A sheet column, open at the front, hides a small lift. Close its top, so that the electrode, which hangs in front and is lifted out upward by hand, does not drip on the circuit board inside.

Measure from the column's upper edge down, and from the inner face of its back forward. The column is 62 mm wide inside, with 1.5 mm inner radii in its rear corners. It has a 3.8 mm hole in each flank, 18.5 forward and 8.5 down, for M3 screws from outside. The cap's top lies level with the column's edge.

Inside, a guide post stands from 25 to 33 mm forward and ends 12 mm down. In front of it a rail 21 mm wide, its back 33.6 mm forward, rises past the top on each stroke and must stay free. Behind the post the circuit board and its parts stand from 4 to 21 mm forward and end 22 mm down.

There is no load but a hand's touch. Both parts are painted, and the air carries acid vapour. Fifty a year are needed.

Without a load, fit and edges decide. The cap is 1.5 mm steel DC01, laser-cut, with three bends of 1.5 mm radius, then tumbled and powder coated with the nut holes masked.

It is 61.3 mm wide, which leaves 0.7 mm in the column for the paint and for scatter in the bends. The screws take up that play. From front to back it measures 28.2 mm. Its front is then 28.5 mm forward, 5 mm behind the moving rail.

The front edge turns down 10 mm. This lip stiffens the top, makes drips fall in front of the board, and ends 2 mm above the guide post.

An ear 14 mm deep hangs at each side, with a 4.2 mm hole for an M3 clinch nut, because 1.5 mm sheet is too thin for a good M3 thread. The ears stop 2 mm short of the column's back and so clear its corner radii. Only the flat top runs on, to 0.3 mm from the back.

CAD program (build123d, mm):

```python
"""Column cap. The middle of the top's front edge is the origin."""

from build123d import *

CLINCH_HOLE = 4.2
SHEET_T, BEND_R = 1.5, 1.5
COLUMN_W = 65
COLUMN_TOP = 255
COLUMN_PLAY = 0.7  # cap between the column's flanks: room for the powder and the scatter of the bends
CAP_W, CAP_FRONT, CAP_LIP, CAP_EAR, CAP_CORNER = COLUMN_W - 2 * SHEET_T - COLUMN_PLAY, 170, 10, 14, 1.5
CAP_EAR_FROM, CAP_EAR_TO, CAP_REAR, CAP_LIP_W = 174, 196.5, 198.2, CAP_W - 0.4
CAP_SCREW_Y, CAP_SCREW_Z = 180, 246.5
CUT = Mode.SUBTRACT
DOWN = (0, 0, -1)
REAR = (0, 1, 0)
LEFT = (-1, 0, 0)
RIGHT = (1, 0, 0)


def facing(way, x, y, z):
    """A place whose z axis points along way."""
    return Plane((x, y, z), x_dir=REAR if way[0] else RIGHT, z_dir=way).location


def span(x0, y0, x1, y1, radius=0):
    """A rectangle between two corners."""
    with BuildSketch() as area:
        with Locations(((x0 + x1) / 2, (y0 + y1) / 2)):
            Rectangle(abs(x1 - x0), abs(y1 - y0))
        if radius:
            fillet(area.vertices(), radius)
    return area.sketch


def angle_section(a, b, t, r):
    """An angle of sheet with its outer corner at the origin and legs along +x and +y."""
    with BuildSketch() as section:
        Polygon((0, 0), (a, 0), (a, t), (t, t), (t, b), (0, b), align=None)
        fillet(section.vertices().sort_by_distance((t, t, 0))[0], r)
        fillet(section.vertices().sort_by_distance((0, 0, 0))[0], r + t)
    return section.sketch


def channel_section(width, deep, t, r):
    """A channel of sheet with its back on y = 0, open toward -y."""
    with BuildSketch() as section:
        add(span(-width / 2, -2 * deep, width / 2, 0, r + t))
        add(span(t - width / 2, -2 * deep, width / 2 - t, -t, r), mode=CUT)
        add(span(-width, -deep, width, 1), mode=Mode.INTERSECT)
    return section.sketch


deep, bend, ear = CAP_REAR - CAP_FRONT, BEND_R + SHEET_T, CAP_EAR_FROM - CAP_FRONT
with BuildPart() as cap:
    extrude(Plane.XZ.offset(-ear) * channel_section(CAP_W, CAP_EAR, SHEET_T, BEND_R), CAP_EAR_TO - CAP_EAR_FROM, dir=REAR)
    extrude(span(bend - CAP_W / 2, bend, CAP_W / 2 - bend, deep), SHEET_T, dir=DOWN)
    extrude(Plane((CAP_LIP_W / 2, 0, 0), x_dir=REAR, z_dir=LEFT) * angle_section(bend + 0.01, CAP_LIP, SHEET_T, BEND_R), CAP_LIP_W, dir=LEFT)
    fillet(cap.edges().filter_by(Axis.Y).filter_by_position(Axis.Z, -CAP_LIP - 0.1, -CAP_LIP + 0.1), CAP_CORNER)
    with Locations(facing(RIGHT, 0, CAP_SCREW_Y - CAP_FRONT, CAP_SCREW_Z - COLUMN_TOP)):
        Hole(CLINCH_HOLE / 2)

result = cap.part
```
